- Job: close one end of a row of indoor 10 kV cubicles, so that arc gas in the duct behind and above them goes up through the ceiling and not into the room.
- Datum: the front foot of the row's end sheet (steel, 900 mm deep, 1850 high).
- Busbar window, in the sheet at one end of the row only, also to be closed: 720 x 280, centred 520 back and 1515 up.
- Duct limits: partition face 998.5 back, ceiling 2215 up, front baffle 2 back.
- The partition has 30 mm flanges toward the row, at the floor and 2210 up. It is fitted after the cubicles: held 12 mm high, pushed in, then lowered.
- Keep clear: a socket 30 across, 45 back and 1790 up; cables leaving 709 up, as far as 770 back.
- Pressure: the ceiling flaps open at about 0.7 kPa.
- Two per substation, 400 a year.

Window and duct lie in one plane, so one flat sheet closes both. It is laser-cut from 3 mm galvanised steel without a bend, and the same blank fits either end of the row. It lies on the outside of the end sheet; the row's designer is asked to leave its 3 mm there at both ends.

- **Laps:** it overlaps the end sheet by 25 mm at the back and top edges, and before and below the window. The welds go there.
- **Free edges:** it stops 2 mm under the ceiling and 1.5 mm from the partition.
- **Foot:** it starts 15 mm up. The partition's lower flange, 1.5 mm thick and held 12 mm high, passes under it at 13.5 mm.
- **Rear top corner:** a 30 x 9 mm cut clears the upper flange.
- **Front:** beside the window the sheet starts 135 mm back; in front of that it starts 1825 mm up, which leaves the socket free.
- **Baffle:** three 5.2 mm holes, 15 mm back and 1900, 2030 and 2160 mm up, take 4.8 mm tapping screws from outside, once the baffle stands. The baffle's designer is asked for a 25 mm flange at each end, turned back and flush with the end sheet's outer face, with 3.7 mm holes to match.

The part above the cubicle stands 363 mm free. At 0.7 kPa a 1.5 mm sheet would see 0.0007 x 363²/2 / 0.375 mm² = 123 MPa, close to the yield of this soft steel. Its top edge would also bend out by 0.0007 x 363⁴ / (8 x 210000 x 0.281) = 26 mm, and arc gas would blow into the room past the front baffle. At 3 mm this comes down to 0.0007 x 363²/2 / 1.5 mm² = 31 MPa and 0.0007 x 363⁴ / (8 x 210000 x 2.25) = 3 mm. These sums take the foot of the free part as rigid, but the end sheet gives too. So the screws hold the front edge to the baffle, and no gap opens there. Even the whole load on the free part, 0.0007 x 363 x 997 = 253 N, is only 84 N a screw. Real arc pressure is to be type-tested.

The part in FreeCAD (millimetres):

```python
"""Hood end. Closes the gas duct behind and over the cubicles, and the busbars' window, at each end of their row: x to the rear, y up."""

import FreeCAD as App
import Part
from FreeCAD import Vector


def spread(pitch, count):
    """Evenly spaced places about 0."""
    return [pitch * (k - (count - 1) / 2) for k in range(count)]


BASE_WALL = 7
JOIST_H = 126
SPINE_Y = 1000
FLOOR_T = 6
FLOOR = BASE_WALL + JOIST_H + FLOOR_T
WALL_TOP = 2305
RING = 50
CEILING_T = 1
PARTITION_H = 2210
PARTITION_LIP = 30
HOOD_T = 3  # 1.5 would bend out 26 at 0.7 kPa
TIE_HOLE, TIE_IN, TIE_ZS = 5.2, 15, (1900, 2030, 2160)  # for the screws into the front baffle's flange
CUBICLE_D = 900
CUBICLE_H = 1850
MV_FRONT = 2000
PHASE_PITCH = 210
SWITCH_Z = 1300
PHASE_YS = [520 + y for y in spread(PHASE_PITCH, 3)]
HOOD_H, HOOD_LAP = WALL_TOP + RING - CEILING_T - FLOOR - 2, 25
TERMINAL_TOP = 215
BUS_WINDOW = (PHASE_YS[1], SWITCH_Z + TERMINAL_TOP, 2 * PHASE_PITCH + 300, 280)

(y, z, w, h), back, top = BUS_WINDOW, MV_FRONT - SPINE_Y - 3, CUBICLE_H - HOOD_LAP
front, low = y - w / 2 - HOOD_LAP, z - h / 2 - HOOD_LAP
points = [
    Vector(0, top, 0),
    Vector(front, top, 0),
    Vector(front, low, 0),
    Vector(CUBICLE_D - HOOD_LAP, low, 0),
    Vector(CUBICLE_D - HOOD_LAP, 15, 0),
    Vector(back, 15, 0),
    Vector(back, PARTITION_H - 6, 0),
    Vector(back - PARTITION_LIP, PARTITION_H - 6, 0),
    Vector(back - PARTITION_LIP, HOOD_H, 0),
    Vector(0, HOOD_H, 0),
]
profile = Part.Face(Part.makePolygon(points + points[:1]))

result = profile.extrude(Vector(0, 0, HOOD_T))
for up in TIE_ZS:
    result = result.cut(Part.makeCylinder(TIE_HOLE / 2, HOOD_T, Vector(TIE_IN, up, 0)))
Part.show(result)
```
